In a drone's landing gear, this lever joins each leg to a spring. Four per aircraft, 160 a year, in rain and dirt.

Datum: its pivot, a 4 mm shoulder screw across a channel 12 mm wide inside; x points outward along the leg. The leg is an 8 mm tube that comes in along the x axis, is straight from x = 16 inward, and ends at x = -8. The pivot screw passes through it.

An upright M4 pin stands at x = -29. A nut on it, with its underside 6 mm above the pivot, is the rest stop. Round the pin, below the lever, stands a spring 16 mm across, its top 6 mm under the pivot. The channel's roof is 9.2 mm above the pivot.

A hard landing lifts the leg by 10° and loads the spring to 980 N. The lever should meet the roof by 13°, to protect the spring, and never bind on the pin.

The lever is a straight bar with crossing holes, so it is sawn from 12 mm square 6061-T6 bar, skimmed to 11.8 mm to run in the channel, then drilled, reamed and anodised. The 12 mm height puts its tail between stop nut and spring without shims.

An 8.1 mm bore runs the whole length and takes the leg with a thin bond line. At the pivot the moment is 980 × 29 = 28.4 N m, and the bored section carries about 116 MPa, roughly half of what the alloy can bear.

The nose ends at x = 16, where the leg's bend begins. Its upper corner meets the channel's roof at 12°, inside the limit asked for. The tail ends at x = -36, behind the pin.

The pin needs a slot, because the tail tilts round it. It is 4.5 mm wide and 7.5 long, and lies 0.75 mm further out on the tail than the pin, since the tilt takes the pin that way.

The part in FreeCAD (millimetres):

```python
"""Rocker. About its pivot; the leg comes from +x. At rest its tail lies on the kingpin's nut, and at full swing its nose meets the yoke."""

import FreeCAD as App
import Part
from FreeCAD import Vector

M4_CLEAR = 4.5
SKID_X = 191
LEG_R = 136
TUBE_SEAT = 8.1
YOKE_W = 16
YOKE_WALL = 2
ROCKER_H = 12
ROCKER_PLAY = 0.2
PIVOT_D = 4
KINGPIN_X = 10
PIVOT_X = 39
ROCKER_TAIL = 36
ROCKER_SLOT = 3
ROCKER_W = YOKE_W - 2 * YOKE_WALL - ROCKER_PLAY
ROCKER_NOSE = SKID_X - LEG_R - PIVOT_X

length = ROCKER_TAIL + ROCKER_NOSE
rocker = Part.makeBox(length, ROCKER_W, ROCKER_H, Vector(-ROCKER_TAIL, -ROCKER_W / 2, -ROCKER_H / 2))
rocker = rocker.cut(Part.makeCylinder(TUBE_SEAT / 2, length, Vector(-ROCKER_TAIL, 0, 0), Vector(1, 0, 0)))
nose_edges = [e for e in rocker.Edges if isinstance(e.Curve, Part.Circle) and e.CenterOfMass.x > ROCKER_NOSE - 0.01]
rocker = rocker.makeChamfer(0.4, nose_edges)
rocker = rocker.cut(Part.makeCylinder(PIVOT_D / 2, ROCKER_W, Vector(0, -ROCKER_W / 2, 0), Vector(0, 1, 0)))

slot_x = KINGPIN_X - PIVOT_X - ROCKER_SLOT / 4
x0 = slot_x - ROCKER_SLOT / 2
x1 = slot_x + ROCKER_SLOT / 2
r = M4_CLEAR / 2
z = -ROCKER_H
slot = Part.Wire([
    Part.LineSegment(Vector(x0, -r, z), Vector(x1, -r, z)).toShape(),
    Part.Arc(Vector(x1, -r, z), Vector(x1 + r, 0, z), Vector(x1, r, z)).toShape(),
    Part.LineSegment(Vector(x1, r, z), Vector(x0, r, z)).toShape(),
    Part.Arc(Vector(x0, r, z), Vector(x0 - r, 0, z), Vector(x0, -r, z)).toShape(),
])
rocker = rocker.cut(Part.Face(slot).extrude(Vector(0, 0, 2 * ROCKER_H)))

result = rocker
Part.show(result)
```
